The front end of a pump's motor needs a shield that holds the locked bearing and bolts to the pump. Behind its mounting face, at 0, the frame begins at 3 mm (168.2 mm outside, 162.8 mm bore), a 6206 bearing (62 x 16 mm) lies from 13 to 29, and the winding starts at 46. The pump takes a 114.3 mm pilot, 3.2 mm high, and four 3/8-16 screws on 149.2 mm at 45 degrees; four M5 through bolts from the rear arrive on 152 mm at the same angles, their tips at 33. A cap behind the bearing hangs on two M5 screws, 38 mm from the axis, and takes 950 N of thrust toward the fan. The bearing needs an M6 grease nipple above and an M8 x 1 outlet below, through notches in the frame at the top and, seen from the pump, 14 degrees to the right of the bottom. Frame slots beside the rim, on both sides from the shaft's height to 45 mm below it and back to 25.5 mm, let air through, and spray. Rotor air gap: 0.35 mm. Yearly: 3,000.

This shield sets the rotor's place in the stator, so the 162.75 mm spigot and the bearing's bore are turned in one chucking. Cast iron expands much like the bearing's steel, so the fit holds when warm, and it takes the 3/8-16 threads directly.

It is an open dish with ribs behind a wall of 8 to 11 mm, so the sand mould needs no core. Four bosses run back to 42 mm. Each takes a pump screw from the front and a through bolt from behind, with 9.5 mm of iron between the two drillings.

The bearing's seat is 15.9 mm deep for a 16 mm bearing, so the cap clamps the outer ring before it touches the hub. The cap screws' heads sit in the front face and carry 950 / 2 = 475 N each.

Behind the air slots the rim steps in by about 3 mm and runs back to 39 mm. Air passes round it, and it stops spray that comes square to the frame. The slots reach back to 25.5 mm, so if the rim ended at 30 mm, spray from the pump's side at less than about 45 degrees to the shaft could fly past its end and hit the winding. At 39 mm the end lies 13.5 mm behind the slots and 3.7 mm inside the frame's bore, and with its rounded edge only spray within about 17 degrees of the shaft could pass. The pump's own cover, 228 mm across and 51.5 mm ahead of the mounting face, shades the slots from that: (114 - 81.4) / (51.5 + 25.5) = 0.42, or 23 degrees. The rim stops 3 mm short of the bosses' ends, which leaves height for the 2.5 mm blends between them. Two thick ribs hold the grease drillings.

CAD program (FreeCAD, mm):

```python
"""Front shield. Carries the locked bearing; its origin is on the NEMA 145JM face, the mounting face.

Z points to the pump and Y up, so places behind the face are negative here.
"""

import math
import FreeCAD as App
import Part
from FreeCAD import Vector

THIN_BREAK = 0.3
UNC_3_8 = (9.525, 1.588, 8.0)  # 3/8-16 UNC
M5 = (5, 0.8, 4.2)
M6 = (6, 1, 5.0)
M8_FINE = (8, 1, 7.0)
CLEAR_M5 = 5.5
CAST_EDGE = 2
PILOT_D, PILOT_HIGH, MOTOR_CIRCLE = 114.3, 3.2, 149.2  # NEMA 145JM face
FRAME_D = 168.2
FRAME_FRONT = -3
FRAME_BORE = 162.8
FRAME_SPIGOT_PLAY = 0.05
FRAME_R = FRAME_D / 2
SPIGOT_R = (FRAME_BORE - FRAME_SPIGOT_PLAY) / 2
FRONT_NIPPLE_AT = -9
REAR_NIPPLE_ANGLE = 104
NIPPLE_SEAT = 80.5
NIPPLE_ROOM = 11
TIE_R = 76
CORNERS = (45, 135, 225, 315)
FRONT_BEARING, FRONT_BEARING_AT = (30, 40.2, 62, 16, 9.525, 9), -29  # 6206: bore, inner ring, outside, width, ball, balls
IRON_STOCK = 2
IRON_DRAFT = 1.5
FRONT_SPIGOT, FRONT_WALL_BACK, FRONT_HUB_R, FRONT_RIB, FRONT_RIB_END = -17, -8, 39, 6, -17
FRONT_HUB_END, FRONT_SHOULDER = FRONT_BEARING_AT + 0.1, FRONT_BEARING_AT + FRONT_BEARING[3]
FRONT_SHAFT_HOLE, GREASE_ROOM_D, GREASE_ROOM_FLOOR = 30.6, 55, -5
BAFFLE_R, BAFFLE_WALL, BAFFLE_END, BAFFLE_TOP, BAFFLE_HIGH = 78, 5.5, -39, 1, 46  # the rim ends short of the bosses, to leave height for their blends
TIE_BOSS_R, TIE_BOSS_END, TIE_BOSS_CLEAR, TIE_BOSS_BLEND = 9.5, -42, 0.3, 2.5
MOTOR_TAPPED, TIE_TAPPED, NIPPLE_TAPPED = (16, 19), (11, 13.5), 7.5  # deep, drilled
FRONT_GREASE_WAY = 55
RELIEF_ANGLE, RELIEF_TAPPED, RELIEF_BOSS = REAR_NIPPLE_ANGLE + 180, 11, 15  # under the bearing, a plugged way out for old grease
FRONT_RELIEF_AT, FRONT_RELIEF_WAY = -8, 55
CAP_SCREW_R = 38
CAP_SCREW_SEAT = -2.3
CAP_SCREW_SUNK = 10
CAP_EAR = 13
COWL_D = 181
ORIGIN, UP, DOWN = Vector(0, 0, 0), Vector(0, 0, 1), Vector(0, 0, -1)


def polar(r, angle, z=0):
    return Vector(r * math.cos(math.radians(angle)), r * math.sin(math.radians(angle)), z)


def turned(*corners):
    """A solid turned about Z; its corners are (radius, station) or (radius, station, blend)."""
    points = [Vector(corner[0], 0, corner[1]) for corner in corners]
    bends = []
    for i, (r, z, *blend) in enumerate(corners):
        corner = points[i]
        if not blend:
            bends.append([corner])
            continue
        back = (points[i - 1] - corner).normalize()
        ahead = (points[(i + 1) % len(points)] - corner).normalize()
        half = back.getAngle(ahead) / 2
        reach = blend[0] / math.tan(half)
        crown = (back + ahead).normalize() * (blend[0] / math.sin(half) - blend[0])
        bends.append([corner + back * reach, corner + crown, corner + ahead * reach])
    edges = []
    for i, bend in enumerate(bends):
        edges.append(Part.LineSegment(bends[i - 1][-1], bend[0]).toShape())
        if len(bend) == 3:
            edges.append(Part.Arc(*bend).toShape())
    return Part.Face(Part.Wire(edges)).revolve(ORIGIN, UP, 360)


def drafted_block(x1, x2, y1, y2, z, high, draft):
    """A block from z to z + high that widens on all sides by its draft."""
    wires = []
    for station, out in ((z, 0), (z + high, abs(high) * math.tan(math.radians(draft)))):
        a, b, c, d = x1 - out, x2 + out, y1 - out, y2 + out
        wires.append(Part.makePolygon([Vector(a, c, station), Vector(b, c, station), Vector(b, d, station),
                                       Vector(a, d, station), Vector(a, c, station)]))
    return Part.makeLoft(wires, True, True)


def drafted_boss(r, x, z, high, draft):
    """A round boss from z to z + high that widens by its draft."""
    return Part.makeCone(r, r + high * math.tan(math.radians(draft)), high, Vector(x, 0, z))


def midpoint(edge):
    return edge.discretize(3)[1]


def joints(joined, added):
    """The edges where added solids meet the rest: on their faces, but not their own edges."""
    faces, own = Part.Compound(added.Faces), Part.Compound(added.Edges)
    found = []
    for edge in joined.Edges:
        point = Part.Vertex(midpoint(edge))
        if point.distToShape(faces)[0] < 1e-3 and point.distToShape(own)[0] > 1e-3:
            found.append(edge)
    return found


def tapped(thread, deep, drilled, top, along):
    """The room of a tapped hole that runs from top."""
    hole = Part.makeCylinder(thread[0] / 2, deep, top, along)
    return hole.fuse(Part.makeCylinder(thread[2] / 2, drilled, top, along))


def grease_way(deep, angle, z):
    """Seat, thread and drilling under a grease nipple."""
    top = polar(NIPPLE_SEAT, angle, z)
    seat = Part.makeCylinder(NIPPLE_ROOM / 2, FRAME_R - NIPPLE_SEAT + 1, top, polar(1, angle))
    return seat.fuse(tapped(M6, NIPPLE_TAPPED, deep, top, polar(-1, angle)))


FRONT_PILOT = [(PILOT_D / 2 - 0.5, PILOT_HIGH), (PILOT_D / 2, PILOT_HIGH - 0.5), (PILOT_D / 2, 0), (FRAME_R - THIN_BREAK, 0), (FRAME_R, -THIN_BREAK)]  # NEMA 145JM
FRONT_RIM = [(SPIGOT_R - TIE_BOSS_CLEAR, TIE_BOSS_END), (SPIGOT_R - TIE_BOSS_CLEAR, FRONT_SPIGOT), (SPIGOT_R, FRONT_SPIGOT + 1),
             (SPIGOT_R, FRAME_FRONT), (FRAME_R - THIN_BREAK, FRAME_FRONT), (FRAME_R, FRAME_FRONT + THIN_BREAK)]
FRONT_BORE = [(FRONT_BEARING[2] / 2 + 0.5, FRONT_HUB_END), (FRONT_BEARING[2] / 2, FRONT_HUB_END + 1), (FRONT_BEARING[2] / 2, FRONT_SHOULDER),
              (GREASE_ROOM_D / 2, FRONT_SHOULDER), (GREASE_ROOM_D / 2, GREASE_ROOM_FLOOR), (FRONT_SHAFT_HOLE / 2, GREASE_ROOM_FLOOR), (FRONT_SHAFT_HOLE / 2, PILOT_HIGH)]


def front_shield_casting():
    """A ribbed dish with a hub, parted behind its flange"""
    stock, floor, inner = IRON_STOCK, FRONT_WALL_BACK, BAFFLE_R - BAFFLE_WALL
    parting, face, hub_end, skirt = FRAME_FRONT - stock, PILOT_HIGH + stock, FRONT_HUB_END - stock, SPIGOT_R + stock
    seat, hole = FRONT_BEARING[2] / 2 - stock, FRONT_SHAFT_HOLE / 2 - stock

    boss_high = parting - TIE_BOSS_END
    boss = drafted_boss(TIE_BOSS_R, TIE_R, TIE_BOSS_END, boss_high, IRON_DRAFT)
    envelope = Part.makeCone(skirt - 0.7, skirt + 0.1, boss_high, Vector(0, 0, TIE_BOSS_END))
    bosses = [boss.rotated(ORIGIN, UP, angle).common(envelope) for angle in CORNERS]

    # behind the vent slots the rim stands back
    recess = turned((COWL_D / 2, parting), (BAFFLE_R + 0.6, parting, CAST_EDGE), (BAFFLE_R, BAFFLE_END + parting), (COWL_D / 2, BAFFLE_END + parting))
    baffles = drafted_block(-FRAME_D, FRAME_D, BAFFLE_TOP - BAFFLE_HIGH, BAFFLE_TOP, parting, BAFFLE_END, IRON_DRAFT)
    baffles = baffles.common(recess.rotated(ORIGIN, UP, 90))

    shield = turned((hole, face), (PILOT_D / 2 + stock, face), (PILOT_D / 2 + stock + 0.2, stock, 2), (FRAME_R + stock, stock), (FRAME_R + stock + 0.2, parting),
                    (skirt + 0.3, parting, stock), (skirt, FRONT_SPIGOT), (BAFFLE_R, FRONT_SPIGOT - 5, 3), (BAFFLE_R - 0.3, BAFFLE_END, 1.5), (inner, BAFFLE_END, 1.5),
                    (inner - 0.7, floor, 4), (FRONT_HUB_R + 0.8, floor, 4), (FRONT_HUB_R, hub_end), (seat, hub_end), (seat - 0.5, FRONT_SHOULDER - stock, 2),
                    (GREASE_ROOM_D / 2 - stock, FRONT_SHOULDER - stock), (GREASE_ROOM_D / 2 - stock - 0.3, GREASE_ROOM_FLOOR - stock, 2),
                    (hole, GREASE_ROOM_FLOOR - stock), (hole - 0.4, parting))
    shield = shield.cut(baffles)

    # ears for the cap screws, bolt bosses with their ribs, and the ribs that hold the grease way and its relief
    ear = drafted_boss(CAP_SCREW_SUNK / 2 + 2, -(CAP_SCREW_R + 1), hub_end, floor + 1 - hub_end, IRON_DRAFT)
    ears = [ear.rotated(ORIGIN, UP, angle) for angle in (0, 180)]
    shield = shield.multiFuse(ears).removeSplitter()
    shield = shield.makeFillet(2, joints(shield, Part.Compound(ears)))

    shield = shield.multiFuse(bosses)
    blended = [edge for edge in joints(shield, Part.Compound(bosses))
               if math.hypot(midpoint(edge).x, midpoint(edge).y) < inner]
    shield = shield.makeFillet(TIE_BOSS_BLEND, blended)

    ribs = []
    for angle, wide in [(corner, FRONT_RIB) for corner in CORNERS] + [(90, 2 * FRONT_RIB), (RELIEF_ANGLE, RELIEF_BOSS)]:
        rib = drafted_block(FRONT_HUB_R - 2, inner + 2, -wide / 2, wide / 2, FRONT_RIB_END, floor + 1 - FRONT_RIB_END, 3)
        ribs.append(rib.rotated(ORIGIN, UP, angle))
    shield = shield.multiFuse(ribs)
    return shield.makeFillet(2, joints(shield, Part.Compound(ribs)))


ears = CAP_SCREW_R + CAP_EAR
shield = front_shield_casting()
shield = shield.common(turned(*FRONT_PILOT, *FRONT_RIM[::-1], (ears, TIE_BOSS_END), (ears, FRONT_HUB_END), *FRONT_BORE))

holes = []
for angle in CORNERS:
    holes.append(tapped(UNC_3_8, *MOTOR_TAPPED, polar(MOTOR_CIRCLE / 2, angle), DOWN))
    holes.append(tapped(M5, *TIE_TAPPED, polar(TIE_R, angle, TIE_BOSS_END), UP))
for x in (CAP_SCREW_R, -CAP_SCREW_R):
    screw = Part.makeCylinder(CLEAR_M5 / 2, PILOT_HIGH - TIE_BOSS_END, Vector(x, 0, TIE_BOSS_END))
    holes.append(screw.fuse(Part.makeCylinder(CAP_SCREW_SUNK / 2, PILOT_HIGH - CAP_SCREW_SEAT, Vector(x, 0, CAP_SCREW_SEAT))))
holes.append(grease_way(FRONT_GREASE_WAY, 90, FRONT_NIPPLE_AT))
outside = FRAME_R - SPIGOT_R  # the relief starts clear of the spigot
holes.append(tapped(M8_FINE, RELIEF_TAPPED + outside, FRONT_RELIEF_WAY + outside,
                    polar(FRAME_R, RELIEF_ANGLE, FRONT_RELIEF_AT), polar(-1, RELIEF_ANGLE)))
for hole in holes:
    shield = shield.cut(hole)

result = shield
Part.show(result)
```
